The rear half of a toy robot's waist carries half of two hip joints and half of the neck on which the head turns 45 degrees each way. Taking the middle of the hip axis as datum, x sideways, y up and the joint with the front half at z = 0: hip pegs of 7 mm enter along x with their collars at x ±13.9, friction rings starting at ±10.8 and flanges 10 across; the head's underside runs at y 6.8, its floor is 2.9 thick with a 9.2 hole, a friction ring of 1.5 mm cord, squeezed to 1.17, lies on that floor, and two wall ends in the head, at z = 0 on either side, 6.5 to 8.1 from the neck's axis and up to y 19, wait to be stopped; the front half brings 1.6 mm dowels at (±4.2, 3.7), 3.7 mm spigots 0.8 long at (±3.6, -3.6) for 1.7 x 6 screws, and two thin leads that go up the neck. A child may push 25 N on a foot 47.5 mm below the hips or on a hand 70 mm from the neck's axis, and 200,000 are needed a year.

All the joints lie on the split, so half seats in an ABS moulding let the legs be laid in and shut without threading anything. The general wall is 1.6 mm; the hip seats are 3.1 mm long, because 25 N on the foot puts 25 x 47.5 = 1,190 N mm into each.

The neck is half a 9 mm spigot with a 4.4 mm bore for the leads. Its flange starts at y 10.87, above floor and ring, and is 2.9 mm thick. I widen it to 8.5 mm radius and cut both sides away, which leaves a 90 degree sector whose ends meet the head's walls after 45 degrees. With 25 N at the hand the stop sees 1,750 / 7.3 = 240 N. A sector no thicker than the flange would take that on about 4.4 mm², or 55 MPa; ABS yields at about 40 MPa, so a full push at the end of travel could crush it. The sector is therefore 5.8 mm thick, up to y 16.6; that gives about 8.8 mm² and 27 MPa, on the sector and on the head's wall alike. Only its rim, outside 6.5 mm radius, stands so high: within it the leads bend back over the flange, and swing there as the head turns.

Two tubes take the screws from behind, with 1.6 mm of plastic under each head, so 4.4 mm of thread bites in the front half.

CAD program (build123d, mm):

```python
"""Waist rear."""

import functools
import math
from bisect import bisect
from itertools import accumulate
from build123d import *

DRAFT, BOSS_DRAFT = 0.7, 1  # ribs and cores; round bosses
CONE = 0.025  # slope of round faces that stand across a parting
PLAY, RUN = 0.1, 0.2  # clearance across moulded fits: of dowels and spigots, and of pegs that turn
CORD, SQUEEZE = 1.5, 0.22  # the O-rings that brake the joints; 15 to 29% at 0.1 of scatter
RING_GAP = CORD * (1 - SQUEEZE)
RAMP, RAMP_L = 0.5, 1.4  # at each half seat's edge: it squeezes the ring at 20 degrees as the peg is laid in
ROOT, LEAD_IN, FLANGE = 0.5, 0.35, 1.3  # radius at a peg's root, chamfer of its bore, thickness of the flange behind its ring
LIMB_CLEAR = 1.9
LIMB_RECESS = 3.6
SCREW_SEAT = 1.6  # plastic under a screw's head
HEAD_Z = 88
HIP_Z = 47.5
NECK_SWING = 45
NECK, NECK_LENGTH, NECK_FLANGE, NECK_BORE = 9, 2.9, 12, 4.4
NECK_LAND, NECK_Y = 14, -33.7  # the flat thrust faces of head and waist, and their height from the head's centre; HEAD_Z and HIP_Z count from the floor
NECK_LUG, NECK_FLANGE_T = 8.5, 2.9  # radius of the stop sector, and thickness of the flange
NECK_LUG_T, NECK_RIM = 5.8, 6.5  # thickness of the stop sector at its rim, and the rim's inner radius
WAIST_WALL, HIP_WALL = 1.6, 3.1
WAIST = [(0, 13.1, -9, 6.7, 2.7, 9, 0), (3.5, 12.8, -8.8, 6.6, 2.7, 9, 0), (6.3, 11.6, -8.1, 6.5, 2.7, 8, 0), (8, 9.6, -7.1, 6.35, 2.8, 6.5, 0), (8.9, 6.8, -5.9, 6, 3.2, 5, 0)]
HIP_BOSS, HIP_BOSS_X = 11, 13.9
WAIST_SCREWS, WAIST_BOSS, WAIST_SPIGOT = [(-3.6, -3.6), (3.6, -3.6)], 3.7, 0.8  # the front half's bosses stand so deep in the rear half's tubes
WAIST_DOWELS, WAIST_DOWEL = [(-4.2, 3.7), (4.2, 3.7)], 1.6
HIP_PEG = 7
HIP_FLANGE_X = HIP_BOSS_X - HIP_WALL - RING_GAP - FLANGE


def oval(z, half, low, high, n_low, n_high, mid, count=40):
    """A closed outline at height z, even about x = 0. Fullness 2 is an ellipse, 3 is full, 6 is nearly square."""
    points = []
    for k in range(count):
        t = 2 * math.pi * (k + count // 8 + 0.5) / count
        c, s = math.cos(t), math.sin(t)
        n, reach = (n_high, high - mid) if s > 0 else (n_low, mid - low)
        r = (abs(c) ** n + abs(s) ** n) ** (-1 / n)
        points.append((half * r * c, mid + reach * r * s, z))
    return Face(Wire([Edge.make_spline(points, periodic=True, parameters=list(range(count + 1)))]))


def inset(outline, by):
    half, low, high, *rest = outline
    return (half - by, low + by, high - by, *rest)


def even(rows, count):
    """Rows at even steps, on curves that pass through the given ones without overshoot."""
    steps = [math.hypot(b[0] - a[0], max(abs(v - u) for u, v in zip(a[1:4], b[1:4]))) for a, b in zip(rows, rows[1:])]
    rates = [[(v - u) / h for u, v in zip(a, b)] for a, b, h in zip(rows, rows[1:], steps)]
    slopes = [rates[0], *([2 * p * q / (p + q) if p * q > 0 else 0 for p, q in zip(a, b)] for a, b in zip(rates, rates[1:])), rates[-1]]
    run, out = [0, *accumulate(steps)], []
    for i in range(count):
        s = run[-1] * i / (count - 1)
        k = min(bisect(run, s), len(steps)) - 1
        t, h = (s - run[k]) / steps[k], steps[k]
        out.append(tuple((1 + 2 * t) * (1 - t) ** 2 * a + t * (1 - t) ** 2 * h * p + t * t * (3 - 2 * t) * b + t * t * (t - 1) * h * q for a, b, p, q in zip(rows[k], rows[k + 1], slopes[k], slopes[k + 1])))
    return out


def skin(rows, plane=Plane.XY):
    """A smooth solid through rows of (z, outline)."""
    with BuildPart() as body:
        loft([plane * oval(*row) for row in rows])
    return body.part


def post(d, z0, z1, draft=BOSS_DRAFT):
    """A round post, d across at z0, that grows by its draft toward z1."""
    way = Plane((0, 0, z0), x_dir=(0, 1, 0), z_dir=(0, 0, z1 - z0))
    if not draft:
        return Solid.make_cylinder(d / 2, abs(z1 - z0), way)
    return Solid.make_cone(d / 2, d / 2 + abs(z1 - z0) * math.tan(math.radians(draft)), abs(z1 - z0), way)


def turned(points, plane=Plane.XY):
    """A profile of (along, radius), turned about the plane's x axis; a third number rounds that corner."""
    with BuildPart() as body:
        with BuildSketch(plane) as profile:
            Polygon(*[p[:2] for p in points], align=None)
            for along, radius, round_by in (p for p in points if p[2:]):
                fillet(profile.vertices().sort_by_distance((along, radius, 0))[0], round_by)
        revolve(axis=Axis(plane.origin, plane.x_dir))
    return body.part


def peg_seat(d, wall, plane, tail=0, tail_d=0):
    """What is cut from both halves for a peg d across: a chamfered bore, room for ring and flange, the tail's bore, and the ramps at the parting."""
    r, crown, gland, ring = (d + RUN) / 2, (d + CORD) / 2, d / 2 + CORD + 0.3, -wall - RING_GAP
    back = ring - FLANGE - 0.3
    bore = [(1, 0), (1, r + LEAD_IN), (0, r + LEAD_IN), (-LEAD_IN, r), (LEAD_IN - wall, r), (-wall - CONE * (r + LEAD_IN - crown), r + LEAD_IN), (-wall - CONE * (gland - crown), gland)]
    pocket = [(ring + 0.2, gland), (ring, gland - 0.2), (back + CONE * CORD, gland - 0.2)]
    end = [(back, (tail_d + RUN) / 2), (-tail - 0.5, (tail_d + RUN) / 2), (-tail - 0.6, 0)] if tail else [(back - CONE * crown, 0)]
    with BuildPart() as ramps:
        with BuildSketch(Plane(plane.origin, plane.x_dir, -plane.y_dir)):
            Polygon((RAMP - wall, 0), (-wall - RAMP / 2, 1.5 * RAMP_L), (-wall - RAMP / 2, -1.5 * RAMP_L), align=None)
        extrude(amount=gland, both=True)
        add(turned([(0, 0), (0, gland - 0.05), (ring, gland - 0.05), (ring, 0)], plane), mode=Mode.INTERSECT)
    return [turned(bore + pocket + end, plane), ramps.part]


UPRIGHT = Plane((0, 0, 0), x_dir=(0, 1, 0), z_dir=(0, 0, 1))  # turned profiles about the y axis


@functools.cache
def waist_skin(wall=0):
    if not wall:
        return skin(even(WAIST, 9))
    depth = WAIST[-1][0]
    return skin(even([(-1, *inset(WAIST[0][1:], wall - 0.02))] + [(z * (depth - wall) / depth, *inset(outline, wall)) for z, *outline in WAIST[1:]], 9))


WAIST_LAND = HEAD_Z - HIP_Z + NECK_Y
NECK_SEAT = WAIST_LAND + NECK_LENGTH + RING_GAP  # underside of the neck's flange, over the ring


def waist_openings():
    top = NECK_SEAT + NECK_FLANGE_T
    hips = [tool for side in (-1, 1) for tool in peg_seat(HIP_PEG, HIP_WALL, Plane((side * HIP_BOSS_X, 0, 0), x_dir=(side, 0, 0), z_dir=(0, 0, 1)))]
    return [*hips, turned([(3, 0), (3, NECK_BORE / 2), (top + 1, NECK_BORE / 2), (top + 1, 0)], UPRIGHT)]


def neck_stops():
    """Cut from the rear half's wide flange, they leave a sector whose ends stop the neck."""
    x, slope = NECK / 2 + 0.15, math.tan(math.radians(NECK_SWING))
    with BuildPart() as stops:
        with BuildSketch(Plane.XZ.offset(0.5 - NECK_SEAT)):
            Polygon((x - 0.1, -1), (NECK_LUG + 1, -1), (NECK_LUG + 1, (NECK_LUG + 1) * slope), (x, x * slope), align=None)
            mirror(about=Plane.YZ)
        extrude(amount=-NECK_LUG_T - 1)
    return stops.solids()


def lead_room():
    """Over the flange, within the stop sector's rim: the leads bend back here, and swing as the head turns."""
    floor, top = NECK_SEAT + NECK_FLANGE_T, NECK_SEAT + NECK_LUG_T + 1
    return turned([(floor, 0), (floor + CONE * NECK_RIM, NECK_RIM), (top, NECK_RIM), (top, 0)], UPRIGHT)


@functools.cache
def waist_half(front):
    """Half the neck's spigot and half of each hip's seat."""
    seat, r, flange, root = NECK_SEAT, HIP_BOSS / 2, NECK_FLANGE / 2 if front else NECK_LUG, HIP_PEG / 2 + ROOT
    top = seat + (NECK_FLANGE_T if front else NECK_LUG_T)
    with BuildPart() as room:  # it ends where the pegs' flanges run
        add(waist_skin(WAIST_WALL))
        with BuildSketch(Plane.XY.offset(-1)):
            Rectangle(2 * HIP_FLANGE_X + 0.1, 30)
        extrude(amount=10, taper=DRAFT, mode=Mode.INTERSECT)
    with BuildPart() as half:
        boss = [(HIP_BOSS_X + CONE * root, 0), (HIP_BOSS_X - CONE * (r - 0.5 - root), r - 0.5), (HIP_BOSS_X - 0.6, r), (9, r + 0.4)]
        add(turned(boss + [(-x, y) for x, y in boss[::-1]]))
        add(turned([(WAIST_LAND - 1.2, 0), (WAIST_LAND - 1.2, NECK_LAND / 2 + 0.3), (WAIST_LAND, NECK_LAND / 2), (WAIST_LAND, NECK / 2, ROOT), (seat - CONE * CORD / 2, NECK / 2), (seat + CONE * (flange - (NECK + CORD) / 2), flange),
                    (top - 0.1, flange), (top + 0.05, 0)], UPRIGHT))
        split(bisect_by=Plane.XY, keep=Keep.TOP)
        add(waist_skin())
        add(room.part, mode=Mode.SUBTRACT)
        add(waist_openings(), mode=Mode.SUBTRACT)
        with Locations(*WAIST_DOWELS):
            add(post(2 * WAIST_DOWEL + 0.2, 0, WAIST[-1][0] - WAIST_WALL + 0.2))
    return half.part


@functools.cache
def make_waist_rear():
    with BuildPart() as tubes:
        with Locations(*WAIST_SCREWS):
            add(post(LIMB_RECESS + 2.2, 0, 10))
        add(waist_skin(WAIST_WALL / 2), mode=Mode.INTERSECT)
    with BuildPart() as waist:
        add(waist_half(False))
        add(tubes.part)
        add([*neck_stops(), lead_room()], mode=Mode.SUBTRACT)
        with Locations(*WAIST_SCREWS):
            add([post(LIMB_RECESS, WAIST_SPIGOT + SCREW_SEAT, 11), post(LIMB_CLEAR, -1, 4, 0), post(WAIST_BOSS + PLAY, -1, WAIST_SPIGOT, 0)], mode=Mode.SUBTRACT)
        with Locations(*WAIST_DOWELS):
            add(post(WAIST_DOWEL + PLAY, -1, 6.8, 0), mode=Mode.SUBTRACT)
    return waist.part


result = make_waist_rear()
```
